We need the floor of a 48 kg indoor robot, 200 a year. Everything else bolts to it. Positions are in mm from its centre, x across and y astern.

- Castors at (±165, ±175), four M5 each at ±21, ±27.5. They carry 270 N, at worst all on two of them.
- Drive wheels, 45 × 140, at x ±200. Their carriers, 36 × 56, stand at x ±150 and move up and down through the plate. Motor leads pass inboard to x ±100.
- Guide rods at (±150, ±55) with 8.96 pilots. The rigid carrier sets each pair's pitch.
- M6 posts at (±150, ±112), M6 rubber mounts at (±195, ±105), M5 columns at (±80, 10 and 30).
- Battery, 150 × 130, through the plate at (0, 153).
- A floating bumper surrounds it, 531 × 553 inside with round corners. The plate's edge must stop it after 8 mm.

Electronics, dock contacts and bumper switches also screw down on it.

One flat plate can hold all these positions in a single cut, so I laser it from 5 mm S235 and zinc plate it. Steel takes the M3 to M5 threads directly, and its mass, about 8 kg, lies low where it steadies the robot.

The outline is 514 × 536 mm, 8 mm inside the bumper all round, so the edge itself is the bumper's stop. Wheel openings are 56 × 150, which leaves 5 mm round the tyre. The carrier opening and lead slot run into them, so a whole wheel unit drops in with its cable attached.

The rear rod of each pair sits in a 9.0 mm hole and is located. Its pilot has only 0.04 mm of play, while the laser holds about 0.1 mm and the zinc narrows the hole, so these two holes are cut at 8.7 mm and reamed to 9 H7 after plating. The front hole is 9.5 mm: that rod takes its place from the carrier before it is tightened. Two close holes would fight the carrier's pitch and bind the slide.

The battery window is 160 × 140, which leaves 5 mm a side for a soft lining.

The model, in build123d:

```python
"""Base plate."""

import math
from build123d import *

def four(x, y):
    return [(sx * x, sy * y) for sx in (1, -1) for sy in (1, -1)]


def pairs(*points):
    return [(s * x, y) for x, y in points for s in (1, -1)]


def around(centres, offsets):
    return [(x + u, y + v) for x, y in centres for u, v in offsets]


WALL = 3
CLEAR = {3: 3.4, 4: 4.5, 5: 5.5, 6: 6.6}  # ISO 273 medium
BASE = (274, -285, 285, 150, 1000)
BAND_TOP = 105
BAND_TAPER = 8
PLATE_Z, PLATE_T, PLATE_INSET = 65, 5, 17  # the plate's edge stops the bumper after 8
PLATE_TOP = PLATE_Z + PLATE_T
POSTS = four(150, 112)
CASTORS = four(165, 175)
CASTOR_PATTERN = four(21, 27.5)
MOUNTS = four(195, 105)
BUMPER_PATTERN = pairs((10, 0))
BUMPER_REACH = 23
BUMPER_GAP = 0.5
BATTERY_AT = (0, 153)
BAY = (160, 140, 11)
TRAY_HOLES = four(94, 48)
STRAP_HOLES = pairs((94, 0))
LEAD_SLOT = (100, 30)
DRIVER_AT, DRIVER_PATTERN = (0, -165), four(71, 30)
COMPUTER_AT, COMPUTER_PATTERN = (0, -58), four(71, 40)
DOCK_Y = 252
DOCK_HOLES = pairs((57, 0))
TRACK = 400
TYRE_D = 140
TYRE_W = 45
CARRIER_X = 150
CARRIER_T = 36
CARRIER_FOOT = 56
GUIDE_Y = 55
PILOT_D = 9
PILOT_FLOAT = 0.5
GUIDES = four(CARRIER_X, GUIDE_Y)
TORSO_Y = 20
SLOT_Y = 10
COLUMN_X = 80
COLUMN_HOLES = around(pairs((COLUMN_X, 0)), [(0, SLOT_Y), (0, -SLOT_Y)])


def facing(point, normal, across=None):
    return Plane(origin=point, z_dir=normal, x_dir=across).location


def plan(half, front, back, corner, crown):
    """The base's outline: four sides crowned with one radius, and round corners."""
    y, deep = (front + back) / 2, (back - front) / 2
    a, b = Vector(half - crown, 0), Vector(0, deep - crown)
    c = (a + b) / 2 + Vector(-(b - a).Y, (b - a).X).normalized() * math.sqrt((crown - corner) ** 2 - (b - a).length ** 2 / 4)
    p, q = c + (c - a).normalized() * corner, c + (c - b).normalized() * corner
    m = c + (p + q - c * 2).normalized() * corner
    at = lambda v, sx, sy: (v.X * sx, y + v.Y * sy)
    arcs = [(at(p, 1, -1), (half, y), at(p, 1, 1)), (at(p, 1, 1), at(m, 1, 1), at(q, 1, 1)), (at(q, 1, 1), (0, back), at(q, -1, 1)), (at(q, -1, 1), at(m, -1, 1), at(p, -1, 1))]
    arcs += [[(-u, 2 * y - v) for u, v in arc] for arc in arcs]
    return Face(Wire([Edge.make_three_point_arc(*arc) for arc in arcs]))


def inset(by):
    half, front, back, corner, crown = BASE
    return plan(half - by, front + by, back - by, corner - by, crown - by)


def bumper_place(x, y):
    """A switch looks into each corner of the band, so that a push from any side works one."""
    inside = WALL / math.cos(math.radians(BAND_TAPER)) + (BAND_TOP - PLATE_TOP - 2.5) * math.tan(math.radians(BAND_TAPER))
    corner = max(inset(inside).edges(), key=lambda e: (e @ 0.5).dot(Vector(x, y)))
    out = (corner @ 0.5 - corner.arc_center).normalized()
    return facing(corner @ 0.5 - out * (BUMPER_REACH + BUMPER_GAP), (0, 0, 1), (-out.Y, out.X, 0))


BUMPERS = [bumper_place(*corner) for corner in four(1, 1)]


def shifted(points, y=TORSO_Y):
    return around([(0, y)], points)


BUMPER_HOLES = [tuple((place * Pos(at)).position)[:2] for place in BUMPERS for at in BUMPER_PATTERN]

outline, (end, lead_w) = inset(PLATE_INSET), LEAD_SLOT
with BuildPart() as p:
    with BuildSketch():
        add(outline)
        with Locations(BATTERY_AT):
            RectangleRounded(*BAY, mode=Mode.SUBTRACT)
        for x, length, width in ((TRACK / 2, TYRE_W + 11, TYRE_D + 10), (CARRIER_X + 5, CARRIER_T + 18, CARRIER_FOOT + 8), ((CARRIER_X + end) / 2, CARRIER_X - end, lead_w)):
            with Locations(pairs((x, 0))):
                RectangleRounded(length, width, 4, mode=Mode.SUBTRACT)
        clear = [(POSTS + MOUNTS, CLEAR[6]), (shifted(COLUMN_HOLES), CLEAR[5]), (GUIDES[::2], PILOT_D), (GUIDES[1::2], PILOT_D + PILOT_FLOAT)]
        tapped = [(around(CASTORS, CASTOR_PATTERN) + around([BATTERY_AT], TRAY_HOLES + STRAP_HOLES), 5),
                  (around([DRIVER_AT], DRIVER_PATTERN) + around([COMPUTER_AT], COMPUTER_PATTERN) + shifted(DOCK_HOLES, DOCK_Y), 4), (BUMPER_HOLES, 3)]
        for points, d in clear + tapped:
            with Locations(points):
                Circle(d / 2, mode=Mode.SUBTRACT)
    extrude(amount=PLATE_T)

result = p.part
```
